A self-adhesive time label, 40 x 19 with 2.5 corners, has to be carried on an air valve where a standing user can read it. The carrier turns by hand, stays where it is put, and is thrown away with the valve after six months. We use 20,000 a year.

Datum: the valve's axis and the flat deck on its top. A neck, 6.2 across with a 0.3 root radius, rises from the deck. Near its top are two opposite lugs, 3 wide and 7.8 across, with undersides 6.1 up. The carrier goes on over them without tools and must not fall off.

The valve's housing is 20 across from 3.2 below the deck. The bottle cap's core reaches 20.7 from the axis at 34.5 below, and the part gripped to open the bottle begins 43.5 below. Two flexible 3.2 tubes leave the core's fittings 26.9 below, each 12.4 from the axis and 60° apart about it, and run up past the deck. Nothing may pass 32 from the axis, because of neighbouring bottles. The user presses a button on the label to start it.

A flat plate long enough for the label would reach over 40 from the axis. So the plate bends down 11 out, at 70°, and its corners stay within about 27. The 42 x 19.5 face holds the label just past the bend. It clears the core by 2 and ends nearly 5 above the grip. It does not clear the tubes all round: with these straight, the clip turns freely through about 165°, on the side away from them. To set it further round, the user must first lead the tube aside, clear of the clip.

PA6 takes the label's adhesive better than polypropylene, and is springy. The clip is moulded at its final angle in one 1.2 thickness.

The eye is 6.25, with two notches 3.3 wide and 8.1 across that pass the lugs. Once turned, the clip is trapped under them, until the notches line up again half a turn on. The back of the eye is straight and lies 2.95 from the axis, while the neck's radius is 3.1. This leaves a leaf 0.85 thick, whose friction holds the setting. It is bent by 0.125, as the eye's play lets the clip shift by 0.025. The eye's lower edge is chamfered to clear the neck's root radius.

The leaf will not hold against a hard push, so the button is pinched between finger and thumb.

CAD program (build123d, mm):

```python
"""Indicator clip."""

from math import cos, radians, sin, tan
from build123d import *

UP = (Align.CENTER, Align.CENTER, Align.MIN)
NECK_D = 6.2
NECK_BLEND = 0.3
LUG_D = 7.8
LUG_W = 3
CLIP_W, CLIP_T, CLIP_BACK, CLIP_REACH, CLIP_LEG = 19.5, 1.2, 3.8, 11, 42
CLIP_SLOPE = 70
CLIP_BEND = 0.6
CLIP_CORNER = 2.5
CLIP_HOLE, LUG_PLAY, LEAF_PRESS = NECK_D + 0.05, 0.3, 0.15

a = radians(CLIP_SLOPE)
knee, inner_knee = Vector(CLIP_REACH, CLIP_T), Vector(CLIP_REACH - CLIP_T * tan(a / 2), 0)
end = knee + Vector(cos(a), -sin(a)) * CLIP_LEG
with BuildPart() as clip:
    with BuildSketch(Plane.XZ) as section:
        Polygon((-CLIP_BACK, 0), inner_knee, end - Vector(sin(a), cos(a)) * CLIP_T, end, knee, (-CLIP_BACK, CLIP_T), align=None)
        fillet(section.vertices().sort_by_distance(inner_knee)[0], CLIP_BEND)
        fillet(section.vertices().sort_by_distance(knee)[0], CLIP_BEND + CLIP_T)
    extrude(amount=CLIP_W / 2, both=True)
    fillet(clip.edges().filter_by(lambda e: abs(e.length - CLIP_T) < 1e-4), CLIP_CORNER)
    # Two notches pass the Luer lugs; the straight back of the D-shaped eye is a leaf that presses on the neck
    with BuildSketch() as eye:
        Circle((LUG_D + LUG_PLAY) / 2)
        Rectangle(LUG_W + LUG_PLAY, CLIP_W, mode=Mode.INTERSECT)
        Circle(CLIP_HOLE / 2)
        split(bisect_by=Plane.YZ.offset(-LUG_W / 2 - LUG_PLAY))
        Rectangle(NECK_D / 2 - LEAF_PRESS, CLIP_HOLE, align=(Align.MAX, Align.CENTER))
        fillet(eye.vertices().group_by(Axis.X)[0], 0.5)
    extrude(amount=CLIP_T, mode=Mode.SUBTRACT)
    Cone(CLIP_HOLE / 2 + NECK_BLEND, CLIP_HOLE / 2 - NECK_BLEND, 2 * NECK_BLEND, align=UP, mode=Mode.SUBTRACT)

result = clip.part
```
